- Roof, sides and back of a socket that guides and shields one SFP28 module on a circuit board.
- Datum: underside, middle of the mouth; y runs back, z up. Bore 14.0 wide, 48.8 deep, its top at z = 9.2.
- The board is 1.57 thick. It lies 0.85 below the datum and meets the underside at the back (1 degree).
- Plated holes, 1.05 diameter: x = -7.1 at y = 11.8, 21.8, 31.8, 41.8; x = 7.1 at y = 16.8, 26.8, 36.8, 46.8; x = -4.8, 0, 4.8 at y = 48.9.
- 25 Gb/s tracks pass under the back.
- A separate floor, 34.5 long, has 0.5 inside bends. Its sides stand outside this part, 14.54 apart, with openings 3.6 x 1.9 from z = 2.2 at y = 7.5, 18.5, 29.5. Slots 2.2 long through its bends, from 6.5 off the middle outwards and up to z = 1.2, let this part's legs through at the five side holes in front of y = 34.5.
- 90 N module pull arrives through the floor. Warm moving air.
- 200,000 a year; no soldering.

This is a folded shell, so it comes from a progressive die in 0.25 mm nickel silver. The alloy takes the tight 0.2 mm folds, and its cut edges need no plating.

Eleven legs press into the board, about 8 N each under the 90 N pull. Each is 1.2 mm wide beside a 0.4 mm eye, so it closes up in the 1.05 hole. Above that it is only 0.9 and goes in freely. The legs are drawn square to the board in the side walls, which lean. Shoulders 1.8 mm wide stop the legs where the wall stands off the board.

Over the floor, the side walls start 0.75 mm up, clear of its bends. Six clasps, lanced out by 12 degrees, snap into the floor's openings.

The back wall stands 0.5 mm clear of the fast tracks, and 2.5 mm laps from the side walls close its corners. Twelve 2 mm holes in the roof let warm air out and are still small for the shielding.

CAD program (FreeCAD, mm):

```python
"""Cage."""

from math import cos, radians, sin
import FreeCAD as App
import Part
from FreeCAD import Vector

BORE_W, BORE_H, BORE_L, CAGE_T, CAGE_R = 14, 8.95, 48.8, 0.25, 0.2
CAGE_H = BORE_H + 2 * CAGE_T
WALL_X, REAR_Y = (BORE_W + CAGE_T) / 2, BORE_L + CAGE_T / 2
TILT = 1  # PCI cage: it rises from its rear wall, so that the mouth lies within the PCIe connector opening
MOUTH_Z = REAR_Y * sin(radians(TILT))
REAR_W, REAR_FOOT_Z, CORNER_GAP = 13, 0.5, 0.3  # the rear wall stands clear of the data pairs
VENT_D, VENT_X, VENT_Y, VENT_PITCH = 2, 4, 7.5, 4.5
VENTS = [(x, VENT_Y + row * VENT_PITCH) for row in range(1, 9) for x in ((0,) if row % 2 else (-VENT_X, VENT_X))]
LEG = [(0.9, 0), (1.2, -0.6), (1.2, -1), (0.5, -2.3)]  # width by depth: only the part beside the eye is wider than the hole
LEG_SHOULDER = 1.8
EYE_W = 0.4
EYE_Z = (0, -1.55)
SIDE_LEGS = {-1: [REAR_Y - d for d in (37.1, 27.1, 17.1, 7.1)], 1: [REAR_Y - d for d in (32.1, 22.1, 12.1, 2.1)]}  # SFP host pattern
REAR_LEGS = (-4.8, 0, 4.8)
FLOOR_L = 34.5
FLOOR_R = 0.5
FLAP_PLAY = 0.02
WALL_FOOT = CAGE_T + FLOOR_R  # the walls stand this high over the floor's bends
LAP_Y, LAP_L, LAP_Z = REAR_Y + CAGE_T + FLAP_PLAY, 2.5, (REAR_FOOT_Z, 8.6)  # the side walls fold round the rear wall
CLASPS_Y = (7.5, 18.5, 29.5)
CLASP_W = 3.5
CLASP_L = 1.8
CLASP_Z = 2.2
CLASP_RISE = 12
XZ = App.Rotation(Vector(1, 0, 0), 90)  # extrudes to -y
YZ = App.Rotation(Vector(1, 1, 1), 120)  # extrudes to +x


def bent(placement, outer, inner, length, bends, t, r):
    """Bent strip of thickness t between two rectangles, given by opposite corners, with inside radius r at each bend."""

    def block(corners, radius):
        (x0, y0), (x1, y1) = corners
        box = Part.makeBox(x1 - x0, y1 - y0, length, Vector(x0, y0, 0))
        middles = [Vector(x, y1, length / 2) for x in (x1, x0)[:bends]]
        edges = [e for e in box.Edges if any((e.CenterOfMass - m).Length < 1e-5 for m in middles)]
        return box.makeFillet(radius, edges)

    strip = block(outer, r + t).cut(block(inner, r))
    strip.Placement = placement
    return strip


def on_board(y, z):
    """The cage's own (y, z) of a point y behind the mouth and z over the board."""
    c, s = cos(radians(TILT)), sin(radians(TILT))
    return y * c - (z - MOUTH_Z) * s, y * s + (z - MOUTH_Z) * c


def leg_outline(u, foot=0, place=lambda u, z: (u, z)):
    """An eye-of-needle leg at u, in (u, z); under an edge that stands foot high, it has shoulders that seat on its pad."""
    half = [(LEG_SHOULDER, 0)] * bool(foot) + LEG
    leg = [place(u + side * w / 2, z) for side in (-1, 1) for w, z in half[::-side]]
    return [(leg[0][0], foot), *leg, (leg[-1][0], foot)] if foot else leg


def wall_edge(side):
    """A side wall's lower edge (y, z): over the floor, then on the board."""
    step, ys = FLOOR_L + CORNER_GAP, SIDE_LEGS[side]
    return [(0, WALL_FOOT), *[c for y in ys if y < step for c in leg_outline(y, WALL_FOOT, on_board)], (step, WALL_FOOT), (step, on_board(step, 0)[1]),
            *[c for y in ys if y > step for c in leg_outline(y, 0, on_board)], (BORE_L - CAGE_R, 0)]


def rear_edge():
    return [(-REAR_W / 2, REAR_FOOT_Z), *[c for x in REAR_LEGS for c in leg_outline(x, REAR_FOOT_Z)], (REAR_W / 2, REAR_FOOT_Z)]


def eye_face(top, bottom):
    """A slot between the centres of its two round ends."""
    top, bottom = Vector(*top, 0), Vector(*bottom, 0)
    along = (top - bottom).normalize() * (EYE_W / 2)
    across = Vector(along.y, -along.x, 0)
    outline = [
        Part.Arc(top + across, top + along, top - across),
        Part.LineSegment(top - across, bottom - across),
        Part.Arc(bottom - across, bottom - along, bottom + across),
        Part.LineSegment(bottom + across, top + across),
    ]
    return Part.Face(Part.Wire([c.toShape() for c in outline]))


def wall(placement, edge, eyes):
    """A flat wall from its lower edge up to the eaves, with the eyes of its legs."""
    outline = [*edge, (edge[-1][0], eaves), (edge[0][0], eaves), edge[0]]
    face = Part.Face(Part.makePolygon([Vector(u, z, 0) for u, z in outline]))
    depth = Vector(0, 0, t)
    sheet = face.extrude(depth).cut([eye_face(*ends).extrude(depth) for ends in eyes])
    sheet.Placement = placement
    return sheet


t = CAGE_T
wall_end, eaves = BORE_L - CAGE_R, LAP_Z[1]

roof = bent(
    App.Placement(Vector(0, wall_end, 0), XZ),
    [(-BORE_W / 2 - t, eaves), (BORE_W / 2 + t, CAGE_H)],
    [(-BORE_W / 2, eaves), (BORE_W / 2, CAGE_H - t)],
    wall_end, 2, t, CAGE_R,
)
rear_bend = bent(
    App.Placement(Vector(-REAR_W / 2, 0, 0), YZ),
    [(wall_end - 1, eaves), (BORE_L + t, CAGE_H)],
    [(wall_end - 1, eaves), (BORE_L, CAGE_H - t)],
    REAR_W, 1, t, CAGE_R,
)

walls = []
for side, ys in SIDE_LEGS.items():
    placement = App.Placement(Vector(side * WALL_X - t / 2, 0, 0), YZ)
    walls.append(wall(placement, wall_edge(side), [[on_board(y, z) for z in EYE_Z] for y in ys]))
placement = App.Placement(Vector(0, REAR_Y + t / 2, 0), XZ)
walls.append(wall(placement, rear_edge(), [[(x, z) for z in EYE_Z] for x in REAR_LEGS]))

# laps that close the rear corners
lap = bent(
    App.Placement(),
    [(WALL_X - LAP_L, wall_end), (WALL_X + t / 2, LAP_Y + t / 2)],
    [(WALL_X - LAP_L, wall_end), (WALL_X - t / 2, LAP_Y - t / 2)],
    LAP_Z[1] - LAP_Z[0], 1, t, CAGE_R,
)
laps = [s.translated(Vector(0, 0, LAP_Z[0])) for s in (lap, lap.mirror(Vector(0, 0, 0), Vector(1, 0, 0)))]
cage = roof.multiFuse([rear_bend, *walls, *laps])

windows, clasps = [], []
for side in (-1, 1):  # lanced clasps that catch the floor's flaps
    window = Part.makeBox(t, CLASP_W, CLASP_L, Vector(-t / 2, -CLASP_W / 2, 0))
    clasp_w = CLASP_W - 0.02
    clasp = Part.makeBox(t, clasp_w, CLASP_L + t / 4 - 0.02, Vector(-t / 2, -clasp_w / 2, -t / 4))
    clasp = clasp.rotated(Vector(0, 0, 0), Vector(0, 1, 0), side * CLASP_RISE)
    for y in CLASPS_Y:
        place = Vector(side * WALL_X, y, CLASP_Z)
        windows.append(window.translated(place))
        clasps.append(clasp.translated(place))
cage = cage.cut(windows).multiFuse(clasps)

vents = [Part.makeCylinder(VENT_D / 2, t, Vector(x, y, CAGE_H - t)) for x, y in VENTS]
result = cage.cut(vents).removeSplitter()
Part.show(result)
```
